This pinion drives a toy's two cranks and must slip when a child holds a leg. Measure z from the front face of the wheel behind it. That acetal wheel has four radial dogs, 0.5 mm high, with 30° flanks, 0.3 mm lands and square ends 2.6 from the axis. A 2 mm steel shaft runs through both. Two acetal gears, one each side at 15.2 mm centres, have 28 teeth of module 0.8, 20° pressure angle and a profile shift of -0.4; their teeth span z 3 to 7. A spring, 4.2 mm outside and 5.5 long when seated, pushes back from a collar at z 10.2. It slips at about 11 mN·m and turns at 200 rpm, greased. Make 200,000 a year.

The centres and module leave 10 teeth: (10 + 28) × 0.8/2 = 15.2 mm. Ten teeth would be undercut, so the profile is shifted out by 0.4, which matches the gears. It is moulded in nylon because it runs and slips against acetal, and unlike plastics wear less on each other.

Four grooves in the rear face take the dogs, 0.03 mm deeper than they are high, so that the faces seat. When the torque is too high the pinion climbs 0.5 mm and rides over. A dog that turns in its groove swings its trailing corner out to 2.67 mm from the axis. Grooves only 0.03 mm longer than the dogs, to 2.63, would catch it by 0.04 mm, which raises the torque at which it slips. So the grooves run to 2.8 mm from the axis, which clears the swing by 0.13 mm, more than the 0.075 mm that the pinion can shift sideways on its shaft; that still leaves over 0.3 mm to the tooth root. Its teeth are 7.4 mm long, so they cover the gears from z 3 to 7 both seated and lifted.

The spring needs a seat at z 4.7. A pocket, 4.5 mm across and 2.7 deep, sinks it into the pinion and keeps it centred. About 1.1 mm is left between pocket and tooth root. The 2.15 mm bore lets the pinion turn and slide on the shaft.

The part in FreeCAD (millimetres):

```python
"""Clutch pinion."""

import FreeCAD as App
import Part
from FreeCAD import Vector
from math import acos, cos, degrees, pi, radians, sin, tan

RIB_DRAFT = 0.5
LEAD_IN = 0.3
GEAR_RUN = 0.15
MODULE, LAST_MODULE, SHIFT, BACKLASH, PRESSURE = 0.5, 0.8, 0.4, 0.16, 20
STAGES = [(8, 24, MODULE), (10, 25, MODULE), (10, 25, MODULE), (10, 28, LAST_MODULE)]  # pinion, wheel, module
CLUTCH_PINION_L, DOG_H, DOG_R, DOG_FLANK, DOG_LAND, DOGS = 7.4, 0.5, 2.6, 30, 0.3, 4
GROOVE_R = 2.8  # clears the dogs' corners, which swing out to 2.67 as the clutch slips
CLUTCH_SPRING_D = 4.2
SPRING_POCKET = 2.7
SHAFT_D = 2


def cone(d_start, d_end, start, end):
    (low, d_low), (high, d_high) = sorted([(start, d_start), (end, d_end)])
    if d_low == d_high:
        return Part.makeCylinder(d_low / 2, high - low, Vector(0, 0, low))
    return Part.makeCone(d_low / 2, d_high / 2, high - low, Vector(0, 0, low))


def rod(d, start, end):
    return cone(d, d, start, end)


def flared(d, length):
    return d + 2 * abs(length) * tan(radians(RIB_DRAFT))


def post(d, root, tip):
    """A drafted boss or core pin, d across at its tip."""
    return cone(flared(d, tip - root), d, root, tip)


def toward(start, end):
    return 1 if end > start else -1


def bore(d, mouth, floor):
    """A cored hole with its lead-in."""
    way = toward(mouth, floor)
    return rod(d, mouth, floor).fuse(cone(d + 2 * LEAD_IN, d, mouth, mouth + way * LEAD_IN))


def polar(r, angle):
    return Vector(r * cos(radians(angle)), r * sin(radians(angle)), 0)


def gear_radii(stage, wheel):
    """Teeth, shift, and root and tip radius of a stage's pinion or wheel. Pinions are shifted out and topped."""
    teeth, module = STAGES[stage][wheel], STAGES[stage][2]
    shift, addendum = (-SHIFT, 1) if wheel else (SHIFT, 0.8)
    return teeth, shift, module * (teeth / 2 + shift - 1.2), module * (teeth / 2 + shift + addendum)


def gear(stage, wheel):
    """Involute teeth, the first on +X."""
    teeth, shift, root, tip = gear_radii(stage, wheel)
    alpha = radians(PRESSURE)
    base = STAGES[stage][2] * teeth / 2 * cos(alpha)
    involute = lambda a: tan(a) - a
    half = lambda r: degrees((pi / 2 + 2 * shift * tan(alpha) - BACKLASH / 2) / teeth + involute(alpha) - involute(acos(min(base / r, 1))))
    flank = [max(base, root) + (tip - max(base, root)) * (k / 4) ** 1.5 for k in range(5)]
    edges = []
    for k in range(teeth):
        middle, pitch = 360 * k / teeth, 360 / teeth
        rise = [polar(r, middle - half(r)) for r in flank]
        fall = [polar(r, middle + half(r)) for r in reversed(flank)]
        rising, falling = Part.BSplineCurve(), Part.BSplineCurve()
        rising.interpolate(rise)
        falling.interpolate(fall)
        if root < base:
            edges.append(Part.LineSegment(polar(root, middle - half(base)), rise[0]).toShape())
        edges.append(rising.toShape())
        edges.append(Part.Arc(rise[-1], polar(tip, middle), fall[0]).toShape())
        edges.append(falling.toShape())
        if root < base:
            edges.append(Part.LineSegment(fall[-1], polar(root, middle + half(base))).toShape())
        edges.append(Part.Arc(polar(root, middle + half(root)), polar(root, middle + pitch / 2), polar(root, middle + pitch - half(root))).toShape())
    return Part.Face(Part.Wire(edges))


def teeth_on(stage, wheel, start, end):
    outline = gear(stage, wheel)
    outline.translate(Vector(0, 0, start))
    return outline.extrude(Vector(0, 0, end - start))


def clutch_dogs(z, grow=0, reach=DOG_R):
    """Greased ridges with shallow flanks, which ride out of their grooves when a leg is held."""
    height = DOG_H + grow
    foot = DOG_LAND / 2 + height / tan(radians(DOG_FLANK))
    ridges = []
    for k in range(DOGS // 2):
        points = [(-foot, 0), (foot, 0), (DOG_LAND / 2, height), (-DOG_LAND / 2, height), (-foot, 0)]
        outline = Part.Face(Part.makePolygon([Vector(-reach, y, z + h) for y, h in points]))
        ridge = outline.extrude(Vector(2 * reach, 0, 0))
        ridge.rotate(Vector(0, 0, 0), Vector(0, 0, 1), 360 * k / DOGS)
        ridges.append(ridge)
    return ridges


pinion = teeth_on(3, False, 0, CLUTCH_PINION_L)
for groove in clutch_dogs(0, 0.03, GROOVE_R):
    pinion = pinion.cut(groove)
pinion = pinion.cut(post(CLUTCH_SPRING_D + 0.3, CLUTCH_PINION_L, CLUTCH_PINION_L - SPRING_POCKET))
pinion = pinion.cut(bore(SHAFT_D + GEAR_RUN, CLUTCH_PINION_L - SPRING_POCKET, 0))

result = pinion.removeSplitter()
Part.show(result)
```
